Design a cross piece that ties a torch trough to two upright rods. Each torch holder has an upper and a lower one, alike: 120 a year.

Datum: midway between the rods, y backward. The rods are 10 h6, at x ±20, and must be gripped so that they can be released again. The trough is a 90 degree V open to the front. Its outer faces would meet at y -13, in a corner that is rounded to 6 mm. An M4 screw goes through each of its faces, 32 mm from the corner.

The upper piece rests on an aluminium slide, and lifts off it when the torch touches the sheet. An M8 x 1 inductive switch at x 0, y 2 looks down at the slide from 1 mm above it, and must not see the piece itself. An M4 earth screw is needed too.

Torch and lead weigh 3 kg; a crash puts about 90 N on the lower piece.

Rods and trough must end up parallel, so the V and both rod holes are cut in one milling set-up. The blank is 6061 flat bar, 72 x 50 x 15. Aluminium keeps the floating weight low.

The V has a root radius of 5 mm, so the trough's 6 mm corner clears it and the flat faces bear. An M4 thread, 10.5 mm deep, enters each flank square to it, 32 mm from the corner.

Each rod is held by an M4 set screw from the side, through 11 mm of thread. It comes loose with one key.

The switch screws into the piece. Its face would lie near surrounding aluminium, so the underside has a relief 12 mm across and 1.5 mm deep. The face then stands 0.5 mm below the relief's floor, and 13.5 mm of thread remain. But it is still 1 mm above the underside, whose rim lies 2 mm to the side of the switch and reaches ahead of its face. Whether the switch ignores that rim is open: try the first piece held well clear of the slide. If the switch stays on, the relief must be 20 mm across, and run out through the back edge. The earth thread sits beside the V. The lower piece leaves switch and earth threads empty, which is cheaper than two versions.

CAD program (CadQuery, mm):

```python
"""Saddle. Sits on both floating rods, and carries the trough in its V."""

from math import sqrt
import cadquery as cq

ROOT2 = sqrt(2)
PITCH = {3: 0.5, 4: 0.7, 5: 0.8, 6: 1, 8: 1.25, 10: 1.5, 12: 1.75}
LEAD_IN = 0.4
SWITCH_D = 8
LIFT_T = 15
ROD_D = 10
ROD_SPREAD = 40
FLOAT_Y = -102
SADDLE, SADDLE_BACK, SADDLE_ROOT, SADDLE_TAP = (72, 50), 10, 5, 10.5
TOUCH_Y = 2
TOUCH_RELIEF = (12, 1.5)  # across and deep: its floor lies 0.5 behind the touch switch's face, but the underside round it lies 1 ahead
TORCH_Y = -144
TORCH_D = 35
TROUGH_T = 3
TROUGH_SCREW = 32
TROUGH_APEX = (TORCH_D / 2 + TROUGH_T) * ROOT2
SADDLE_APEX = TORCH_Y + TROUGH_APEX - FLOAT_Y
SADDLE_STUD = (-27, -14)
SIDES = (-1, 1)
UP = (0, 0, 1)


def tapped(d, depth):
    """A blind tapped hole below z = 0; the drill goes three pitches deeper."""
    core, floor = (d - PITCH[d]) / 2, depth + 3 * PITCH[d]
    return (
        cq.Workplane("XZ")
        .polyline([(0, 0), (d / 2, 0), (d / 2, -depth), (core, -depth), (core, -floor), (0, -floor - 0.6 * core)])
        .close()
        .revolve(360, (0, 0, 0), (0, 1, 0))
    )


def vee_seats(apex, z, along=TROUGH_SCREW):
    """A place on each outer face of the trough's V, looking toward the torch."""
    return [
        cq.Location(cq.Plane((s * along / ROOT2, apex - along / ROOT2, z), UP, (-s, -1, 0)))
        for s in SIDES
    ]


width, depth = SADDLE

# Block with the two rod bores, each with a lead-in at both ends
part = (
    cq.Workplane("XY")
    .center(0, SADDLE_BACK - depth / 2)
    .box(width, depth, LIFT_T, centered=(True, True, False))
    .faces(">Z")
    .workplane(origin=(0, 0, LIFT_T))
    .pushPoints([(s * ROD_SPREAD / 2, 0) for s in SIDES])
    .hole(ROD_D)
    .faces("<Z or >Z")
    .edges("%CIRCLE")
    .chamfer(LEAD_IN)
)

# V for the trough, rounded at its root
vee = (
    cq.Sketch()
    .polygon([
        (0, SADDLE_APEX),
        (-depth, SADDLE_APEX - depth),
        (depth, SADDLE_APEX - depth),
        (0, SADDLE_APEX),
    ])
    .vertices(">Y")
    .fillet(SADDLE_ROOT)
)
part = part.cut(cq.Workplane("XY").placeSketch(vee).extrude(LIFT_T))

# Touch switch, with its relief in the underside
part = (
    part.faces("<Z")
    .workplane(origin=(0, TOUCH_Y, 0))
    .cboreHole(SWITCH_D, TOUCH_RELIEF[0], TOUCH_RELIEF[1])
)

# Cross holes from the rods out through the sides
for s in SIDES:
    side = cq.Plane((s * ROD_SPREAD / 2, 0, LIFT_T / 2), (0, 1, 0), (s, 0, 0))
    part = part.cut(cq.Workplane(side).circle(4 / 2).extrude(width))

# Trough screws
for place in vee_seats(SADDLE_APEX, LIFT_T / 2):
    part = part.cut(cq.Workplane(obj=tapped(4, SADDLE_TAP).val().moved(place)))

# Stud
part = (
    part.faces(">Z")
    .workplane(origin=(0, 0, LIFT_T))
    .pushPoints([SADDLE_STUD])
    .hole(4)
)

result = part
```
